When a vacuum gate valve shuts, four short links press its gate on the seat, and each link's 400 N goes through one of these axles to a wheel on the opposite wall. Measured inward from the edge of the carriage plate, the axle passes through 6 mm holes in the plate, a 606 wheel bearing from 4.1 to 10.1 mm in a slot from 3 to 11.2 mm, a bronze link centred at 21.5 mm that turns 22° on it, and a sliding steel bar from 30 to 35 mm in a trench whose far wall is at 35.2 mm. It must not project more than 1 mm beyond the edge, must come out sideways for service, and runs without grease in vacuum, baked at 150 °C; 1,200 are needed a year.

One straight pin can carry wheel, link and bar, and drawing it out ends its hold on all three. It is 35 mm long: flush with the plate's edge, and 0.2 mm short of the trench's far wall, which stops it inward.

A 5 mm groove, 0.75 mm wide, takes a clip on the outer side of the bearing. The clip meets the slot's wall after 0.4 mm, which stops the axle from working outward. It is the only thing to remove for service. But a plain end, flush with the edge, would give nothing to grip, and the bar's spring presses on the axle's side, so it couldn't be relied on to come out. Its outer end therefore has an M3 hole, 6 mm deep, for a screw to pull it by; this leaves a 1 mm wall under the groove, where the bending moment is less than half its peak.

I use 17-4PH, which is stronger than 304, turned and then centreless-ground to 5.99 mm so that it slides through bearing and holes. But the bar is of 17-4PH too, and this steel tends to gall on itself when dry in vacuum. So after grinding the axle gets a sputtered film of molybdenum disulphide, 1 µm thick. This brings it to 5.992 mm, the middle of g6, and still lets it slide. Link and wheel pull 14.4 mm apart. Even if only the plate's innermost and outermost walls, 25.5 mm apart, held the axle, each would take 400 × 14.4 / 25.5 ≈ 226 N, and the bending would be 226 × 5.6 / 21.1 ≈ 60 MPa. At the groove, hollowed by the M3 hole, it would be 226 × 2.6 / 10.7 ≈ 55 MPa.

Chamfers of 0.6 mm at both ends help it find each hole.

The part in OpenSCAD (millimetres):

```openscad
// Axle. Kept by a clip beside its wheel; with that off it slides out, and frees gate, bar and spring.
// z = 0 is its inner end; z = 35 lies flush with the plate's edge, from which the brief measures inward.
// Drawn as ground; a film of molybdenum disulphide, 0.001 mm thick, then keeps it from galling on the bar.

$fn = 96;

BACK_W = 131;
WHEEL_T = 6;
WHEEL_GAP = 8.2;
PIN = 6;
AXLE_D = PIN - 0.01;  // g6: slides through the bearing and the strongback's H7 holes
LUG_T = 3;
AXLE_L = 35;
WHEEL_Y = BACK_W / 2 - LUG_T - WHEEL_GAP / 2;
HEAD_D = 9;
E_GROOVE_D = 5;
E_GROOVE_W = 0.75;
AXLE_GROOVE = AXLE_L - BACK_W / 2 + WHEEL_Y + WHEEL_T / 2;
PULL_D = 2.5;  // drilled for M3: a screw here draws the axle out
PULL_DEEP = 6;
eps = 0.01;

module ring(outside, bore, length) {
    difference() {
        cylinder(d = outside, h = length);
        translate([0, 0, -eps])
            cylinder(d = bore, h = length + 2 * eps);
    }
}

module make_dowel(d, length) {
    c = d / 10;
    rotate_extrude()
        polygon([
            [0, 0],
            [d / 2 - c, 0],
            [d / 2, c],
            [d / 2, length - c],
            [d / 2 - c, length],
            [0, length]
        ]);
}

difference() {
    make_dowel(AXLE_D, AXLE_L);
    translate([0, 0, AXLE_GROOVE])
        ring(HEAD_D, E_GROOVE_D, E_GROOVE_W);
    translate([0, 0, AXLE_L - PULL_DEEP])
        cylinder(d = PULL_D, h = PULL_DEEP + eps);
}
```
